The painted ABS shell of a robot is made in two halves, and each needs a hold near the top at the rear that can't be seen from outside. Inside the shell lies a 4 mm aluminium plate with a 4.5 mm hole, reached from below. Measured outward from that hole, the covers' inner face is about 30 mm away at the plate's level, 34 mm at 40 mm above it and 30 mm at 78 mm. The shell itself starts 51 mm above the plate; below that lies a side panel, which must come off separately. Design the link between shell and plate. It sees knocks of perhaps 50 N, and the shell must come off for repair. 300 are needed a year, equally for left and right.

No screw may show outside, so the link is bonded to the shell and screwed to the plate. ABS on ABS gives a sound bond and moves with the shell when it warms.

It is a flat piece of 10 mm sheet that stands upright, square to the shell. Its outer edge is cut to the covers' bulging line and is 78.5 mm high. Only the top 27.5 mm meets the shell, so the bond covers about 275 mm², and 50 N there is about 0.18 MPa, which is little for ABS on ABS. Below that the edge must stay free of glue, or the side panel would stick to it. A straight edge would touch only at its two ends, with a gap of about 4 mm in the middle.

The foot rests on the plate. A 3.3 mm pilot hole, 13 mm deep, is drilled up into its edge for a 4.2 mm tapping screw, with more than 3 mm of plastic on either side. The inner edge slopes back to leave 12 mm at the top.

A CNC router cuts the curve without special tooling. A laser would melt and char ABS this thick, and the fumes are poisonous. Left and right take the same piece.

The part in OpenSCAD (millimetres):

```openscad
/* Back lug. */

$fn = 96;

SKIN_T = 3;
BODY_ROWS = [
    [190, -258, 257.6, 258], [212, -258, 257.6, 258], [240, -258, 257.6, 258],
    [280, -258, 257, 258], [340, -247, 252, 258], [430, -230, 241, 252],
    [560, -222, 236, 247], [700, -226, 240, 247], [800, -241, 248, 246],
    [860, -256, 255, 244], [905, -265, 254, 235], [950, -255, 243, 220],
    [1000, -206, 219, 206]
];
CREASE_X = 15;
GLUE = 0.15;
SHELF_Z = 382.5;
DRAWER_PITCH = 235;
BRIDGE_TOP = SHELF_Z + 2 * DRAWER_PITCH + 1;
HEAD_LUGS = [[90, 890], [-90, 932]];  // x and top of each
HEAD_LUG_Y = 203;
PROP_T = 10;
PILOT = 3.3;
TAPPER_L = 13;

// Curvature, at each row, of the fair curve through one column of the rows.
function row_bends(column, rounds = 40) =
    rounds == 0 ? [for (row = BODY_ROWS) 0] :
    let (bends = row_bends(column, rounds - 1), last = len(BODY_ROWS) - 1)
    [for (i = [0:last])
        i == 0 || i == last ? 0 :
        let (
            low = BODY_ROWS[i - 1], row = BODY_ROWS[i], high = BODY_ROWS[i + 1],
            below = row[0] - low[0],
            above = high[0] - row[0],
            kink = (high[column] - row[column]) / above - (row[column] - low[column]) / below
        )
        (6 * kink - below * bends[i - 1] - above * bends[i + 1]) / (2 * (below + above))
    ];

ROW_BENDS = [for (column = [0:3]) row_bends(column)];

function row_value(column, z) =
    let (
        i = min(max(len([for (row = BODY_ROWS) if (row[0] <= z) 1]) - 1, 0), len(BODY_ROWS) - 2),
        low = BODY_ROWS[i],
        high = BODY_ROWS[i + 1],
        bends = ROW_BENDS[column],
        step = high[0] - low[0],
        t = (z - low[0]) / step
    )
    (1 - t) * low[column] + t * high[column]
        + pow(step, 2) / 6 * ((pow(1 - t, 3) - (1 - t)) * bends[i] + (pow(t, 3) - t) * bends[i + 1]);

// Back, half width and front of the body at a height, so far under its surface.
function plan(z, depth = 0) =
    [for (side = [[1, 1], [2, -1], [3, -1]])
        let (c = side[0], way = side[1])
        row_value(c, z) + way * depth * norm([1, row_value(c, z + 0.5) - row_value(c, z - 0.5)])];

// Centre and radius of the plan's arc on that side of the crease.
function plan_arc(x, z, depth = 0) =
    let (
        body = plan(z, depth),
        half = body[1],
        end = (x > CREASE_X ? body[2] : body[0]) - CREASE_X,
        radius = (pow(end, 2) + pow(half, 2)) / (2 * abs(end))
    )
    [CREASE_X + end - sign(end) * radius, radius];

k = 1;
lug_x = HEAD_LUGS[k][0];
height = HEAD_LUGS[k][1] - BRIDGE_TOP;

// On its screw, with x square to the shell.
turn = -round(atan2(HEAD_LUG_Y, lug_x - plan_arc(lug_x, BRIDGE_TOP + height / 2)[0]));

function to_wall(z) =
    let (
        arc = plan_arc(lug_x, BRIDGE_TOP + z, SKIN_T + GLUE),
        dx = arc[0] - lug_x,
        middle_x = dx * cos(turn) + HEAD_LUG_Y * sin(turn),
        middle_y = HEAD_LUG_Y * cos(turn) - dx * sin(turn)
    )
    [middle_x + sqrt(pow(arc[1], 2) - pow(middle_y, 2)), z];

// Smooth curve through five evenly spaced points.
function spline(p, steps = 16) =
    let (
        m0 = (-11 * p[0] + 18 * p[1] - 9 * p[2] + 2 * p[3]) / 6,
        m4 = (11 * p[4] - 18 * p[3] + 9 * p[2] - 2 * p[1]) / 6,
        r1 = 3 * (p[2] - p[0]) - m0,
        r2 = 3 * (p[3] - p[1]),
        r3 = 3 * (p[4] - p[2]) - m4,
        m2 = (4 * r2 - r1 - r3) / 14,
        m = [m0, (r1 - m2) / 4, m2, (r3 - m2) / 4, m4]
    )
    [
        for (i = [0:3], j = [0:steps - 1])
            let (t = j / steps, u = 1 - t)
            u * u * ((1 + 2 * t) * p[i] + t * m[i])
                + t * t * ((3 - 2 * t) * p[i + 1] - u * m[i + 1]),
        p[4]
    ];

// Pilot hole up from z = 0, running on to the drill's point.
module blind_hole(d, depth, eps = 1) {
    rotate_extrude()
        polygon([[0, -eps], [d / 2, -eps], [d / 2, depth], [0, depth + 0.3 * d]]);
}

module lug() {
    difference() {
        rotate([90, 0, 0])
            linear_extrude(height = PROP_T, center = true)
                polygon(concat(
                    spline([for (step = [0:4]) to_wall(height * step / 4)]),
                    [[to_wall(height)[0] - 12, height], [-8, 18], [-8, 0]]
                ));
        blind_hole(PILOT, TAPPER_L);
    }
}

lug();
```
